Design the sleeve that guards a slider's motor, encoder and leads, between the motor mount in front and a flat end cover 71.5 mm behind it.

The mount is 40 wide and 45.5 high, and the sleeve should run flush with it. A pad on the mount, 36.2 wide and 28 high, reaches 4.5 into the sleeve. The motor behind it is 28 square and ends 62.5 from the mount. Pad and motor are centred sideways and sit 0.75 above mid-height. The leads leave the motor's back straight in line with their outlet in the end cover, where a grommet and a cable tie reach 3.5 into the sleeve.

Four M3 screws run the whole length from the end cover into the mount, 16.3 either side of centre and 19 above and below mid-height. They clamp the sleeve endwise. The axis works in dry dust at 5 to 40 °C. Yearly need: 10,000.

Nothing changes along the length, so an extruded 6063-T6 sleeve, sawn and anodised, needs no machining.

The wall is 1.5 all round. That leaves 37 mm inside, 0.4 clear of the pad on each side, so the pad places the sleeve sideways before the screws go in. Each corner holds a port 6.2 square with a 3.4 mm channel for its long screw. The ports guide the screws and put metal under the clamping force at the corners.

Each channel is open toward the inside. The die then forms one hollow, not five, and needs no thin cores for the screw holes. The upper ports stay 1.15 above the motor, and the lower ones clear it by more. Behind the motor 9 mm remain. The grommet and the tie take 3.5 of them, and the leads cross the other 5.5 straight to their outlet, without a bend.

The part in CadQuery (millimetres):

```python
"""Motor cover. x = 0 is the mount's rear face; z = 0 is the machine's bed, 0.5 below the sleeve."""

import cadquery as cq

WIDTH, HEIGHT = 40, 46
SOLE_GAP = 0.5  # keeps the sleeve clear of the machine's bed
MID_Z = (HEIGHT + SOLE_GAP) / 2
CLEAR = {2: 2.4, 2.5: 2.9, 3: 3.4}  # clearance holes by thread
COVER_L = 71.5
CORNER_R = 0.5
COVER_WALL = 1.5
PORT_W = 6.2
COVER_HOLES = [(y, MID_Z + z) for y in (-16.3, 16.3) for z in (-19, 19)]
PORT_OPENINGS = [(y, MID_Z + z) for y in (-14.3, 14.3) for z in (-17, 17)]


def motor_outline(radius=CORNER_R):
    return (
        cq.Workplane("YZ")
        .center(0, MID_Z)
        .rect(WIDTH, HEIGHT - SOLE_GAP)
        .extrude(COVER_L)
        .edges("|X")
        .fillet(radius)
    )


cavity = (
    cq.Workplane("YZ")
    .center(0, MID_Z)
    .rect(WIDTH - 2 * COVER_WALL, HEIGHT - SOLE_GAP - 2 * COVER_WALL)
    .extrude(COVER_L)
)

# open screw ports
ports = (
    cq.Workplane("YZ")
    .pushPoints(COVER_HOLES)
    .rect(PORT_W, PORT_W)
    .extrude(COVER_L)
    .edges("|X")
    .fillet(COVER_WALL)
)
screw_holes = cq.Workplane("YZ").pushPoints(COVER_HOLES).circle(CLEAR[3] / 2).extrude(COVER_L)
openings = cq.Workplane("YZ").pushPoints(PORT_OPENINGS).rect(4, 4).extrude(COVER_L)

cover = motor_outline().cut(cavity).union(ports).cut(screw_holes).cut(openings)

result = cover
```
